Under the deck of our robot two rails run fore and aft, 300 mm apart, and carry a tower of about 14 kg. This is the job: one rail, 80 a year.

Datum: the front post under it, with distances counted backward. The second post is at 350 mm. Both posts have flat tops, 17 mm across flats, with M8 threads. The deck lies flat on the rail, its underside 25 mm above the post tops, so nothing may stand higher. Cross members that hold the tower are welded on at 90 and 320 mm; a third, at 508 mm, backs the tail cover. The room ends at −185 mm in front and at 521 mm behind, where the tail cover curves in.

The worst load is somebody leaning on the tower with 100 N, 1.14 m above the rails. The frame is fastened from above before the deck goes on.

Post tops and deck are 25 mm apart, so a 25 mm square tube fills the height exactly and gives the deck a flat seat. I take S235 with a 2 mm wall, which welds easily to the cross members.

A sideways push of 100 N at 1.14 m, over rails 300 mm apart, puts 380 N on one rail. Shared between the two tower members, it bends the tube with about 14 N m at the front one: about 11.5 MPa on a section modulus of 1,228 mm³. Strength is no issue.

The rail is sawn to 655.5 mm, from −135 to 520.5 mm, so it supports the deck well beyond both posts and has room for the last cross member.

At each post a 9 mm hole passes the M8 screw, and a 16 mm hole in the upper wall lets its head through. The head then clamps only the lower wall: the tube can't be crushed, and nothing stands above it.

CAD program (build123d, mm):

```python
"""Frame rail. y points backward, and the front post stands at y = -205; z = 0 is the tube's mid-height, 12.5 above the post tops."""

from build123d import *

CLEAR = {3: 3.4, 4: 4.5, 5: 5.5, 6: 6.6, 8: 9}  # clearance holes
TUBE = 25
POST_YS = (-205, 145)
RAIL_YS = (-340, 315.5)
TUBE_WALL = 2
TUBE_R = 3
KEY_HOLE = 16


def holes(places, d, depth=None):
    with Locations(*places):
        Hole(d / 2, depth)


def square_tube(start, end):
    with BuildPart() as tube:
        with BuildSketch(Plane.XZ.offset(-start)):
            RectangleRounded(TUBE, TUBE, TUBE_R)
            RectangleRounded(TUBE - 2 * TUBE_WALL, TUBE - 2 * TUBE_WALL, TUBE_R - TUBE_WALL, mode=Mode.SUBTRACT)
        extrude(amount=start - end)
    return tube.part


with BuildPart() as rail:
    add(square_tube(*RAIL_YS))
    holes([(0, y) for y in POST_YS], CLEAR[8])
    holes([(0, y, TUBE / 2) for y in POST_YS], KEY_HOLE, TUBE / 2)  # the screw's head passes the upper wall

result = rail.part
```
